One shaft moves all three poles of a circuit breaker, swinging about 40° for 10,000 operations. Positions are from its middle, positive to the right. It runs in four needle bearings without inner rings, 25 mm bore and 20 mm wide, centred at ±146 and ±278. Hubs of 25 mm bore sit at −210, 0 and 210 (pole cranks, arms at 229°), 99 and −25.5 (drive and opening spring, 160°), −102 (latch, 176°), −253.5 (flyweight, 220°) and −123 (light signal crank, 2°). Angles count upward from straight back. When closed, each pole crank pushes up with 3.4 kN, nearly along its arm, and the opening spring pulls up with 1.35 kN. Peak torque is 120 N m. The housing is 580 mm wide inside. Build 1,500 a year.

The needles run directly on the shaft, so its surface is the bearing race. I use 42CrMo4, induction-hardened and ground to 24.99 mm over the whole 576 mm. One plain diameter lets every hub slide on from an end.

Cross pins fix the hubs: 8 mm holes for the seven loaded ones and 4 mm for the signal crank. Drilled to suit the stated angles, they also set the timing. Each hole runs square to its arm. The pole cranks push almost along their arms when closed, so their holes open near the neutral axis, where bending stress is low.

The middle span is 292 mm. Taken as simply supported, the middle crank and the spring bend it with about 330 N m, or 230 MPa at the central hole, which this steel bears well. The opening spring's hole, at −25.5, is the weak spot: its arm lies 20° from level when closed, so the hole opens near the most stressed fibres. There 300 N m on a net section modulus of 700 mm³ gives about 430 MPa, and the hole's edge doubles that to 860 MPa, once per operation. That is an amplitude of 430 MPa, where steel of 1,000 MPa tensile strength bears roughly 600 MPa for 10,000 cycles. With the nominal mean of 215 MPa, 430/600 + 215/1,000 = 0.93, which is below 1 but leaves little to spare, so this hole's mouths must be deburred smooth before hardening. Centres in both ends locate the shaft for grinding, and chamfers lead it into hubs and bearings.

The part in build123d (millimetres):

```python
"""Main shaft, along z from its middle: z points right, x straight back and y up."""

import math
from build123d import *

def polar(centre, radius, angle):
    return (centre[0] + radius * math.cos(math.radians(angle)), centre[1] + radius * math.sin(math.radians(angle)))


def heading(start, end):
    return math.degrees(math.atan2(end[1] - start[1], end[0] - start[0])) % 360


def knee(a, reach_a, b, reach_b, side):
    """Where two links from a and b meet: left (1) or right (-1) of the line from a to b."""
    span = math.dist(a, b)
    return polar(a, reach_a, heading(a, b) + side * math.degrees(math.acos((reach_a**2 + span**2 - reach_b**2) / (2 * reach_a * span))))


WALL = 4
CASE_HALF = 294
INSIDE = CASE_HALF - WALL
SCREW_Z = 26
BUTTON_Z = SCREW_Z + 250
FLAG_Z = BUTTON_Z + 135
POLE_XS = (-210, 0, 210)
MAIN = (138, 175)
CHARGE = (86, 319)
SHAFT_D = 25
INNER_X = 38
HUB_L = 24
CRANK_T = 10
CROSS_PIN = 8
TIMING_PIN = 4
SWING = 40
POLE_ANGLE = 229
CAM_X = 99
DRIVE_ANGLE = 160
CENTRE_CRANK_X = INNER_X - 0.5 - HUB_L / 2  # the opening crank; its hub and the shaft spacer locate the main shaft
FLY_X = -253.5
FLY_SPAN = 96
BUFFER_ARM = 80
BUFFER_STROKE = 23
NOSE_ANGLE = 180 - math.degrees(math.asin(BUFFER_STROKE / 2 / BUFFER_ARM))
FLY_ANGLE = NOSE_ANGLE + FLY_SPAN / 2
CHARGED = 188
MAIN_ENDS = (2 - INSIDE, INSIDE - 2)
LATCH = (30, 225)
PROP_L = 94.5
PROP_XS = (-115, 49)
STUD_ROLLER_R = 9.5
STUD_ROLLER_W = 11
ECCENTRIC_HEAD = 2
LATCH_CRANK_XS = [x + STUD_ROLLER_W / 2 + 0.5 + head + CRANK_T / 2 for x, head in zip(PROP_XS, (ECCENTRIC_HEAD, 0))]
LATCH_CRANKS = [math.sqrt(math.dist(shaft, LATCH) ** 2 - (PROP_L + STUD_ROLLER_R) ** 2) for shaft in (MAIN, CHARGE)]  # each prop stands square to its crank
LATCHED = [knee(shaft, r, LATCH, PROP_L + STUD_ROLLER_R, 1) for shaft, r in zip((MAIN, CHARGE), LATCH_CRANKS)]
LATCH_ANGLES = (heading(MAIN, LATCHED[0]) - SWING, heading(CHARGE, LATCHED[1]) + CHARGED)
SIGNAL = (44, FLAG_Z)
SIGNAL_X = -121
SIGNAL_T = 4
SIGNAL_ANGLE = heading(MAIN, SIGNAL) - 90 - SWING / 2
DISC_X = 117
DISC_PIN = 4


def outline(*corners):
    """A polygon; a third number rounds that corner."""
    with BuildSketch() as sketch:
        Polygon(*[c[:2] for c in corners], align=None)
        for c in corners:
            if len(c) == 3:
                fillet(sketch.vertices().sort_by_distance((c[0], c[1], 0))[0], c[2])
    return sketch.sketch


def rounds(d, *centres):
    with BuildSketch() as sketch:
        with Locations(*(centres or [(0, 0)])):
            Circle(d / 2)
    return sketch.sketch


def half(*corners):
    """Half the section (radius, z) of a round piece."""
    return Plane.XZ * outline(*corners)


def face_on(y):
    """Sketch plane (x, z); it extrudes toward -y."""
    return Plane.XZ.offset(-y)


MAIN_HUBS = [*[(x, POLE_ANGLE) for x in POLE_XS], (CAM_X, DRIVE_ANGLE), (-CENTRE_CRANK_X, DRIVE_ANGLE), (LATCH_CRANK_XS[0], LATCH_ANGLES[0]), (FLY_X, FLY_ANGLE)]
SIGNAL_HUB = 12
TIMING_HUBS = [(SIGNAL_X + SIGNAL_T - SIGNAL_HUB / 2, SIGNAL_ANGLE), (DISC_X + DISC_PIN, 90)]  # signal crank on the main shaft, notched disc on the charging shaft


def shaft(x0, x1, hubs=(), timing=()):
    """A shaft ground between centres, with a cross hole for each hub (place, angle of its arm)."""
    r = SHAFT_D / 2 - 0.005
    with BuildPart() as bar:
        revolve(half((0, x0 + 3.5), (2, x0), (r - 1, x0), (r, x0 + 1), (r, x1 - 1), (r - 1, x1), (2, x1), (0, x1 - 3.5)), Axis.Z)
        for d, places in ((CROSS_PIN, hubs), (TIMING_PIN, timing)):
            for x, angle in places:
                extrude(Rot(0, 0, angle) * (face_on(0) * rounds(d, (0, x))), SHAFT_D, both=True, mode=Mode.SUBTRACT)
    return bar.part


result = shaft(*MAIN_ENDS, MAIN_HUBS, TIMING_HUBS[:1])
```
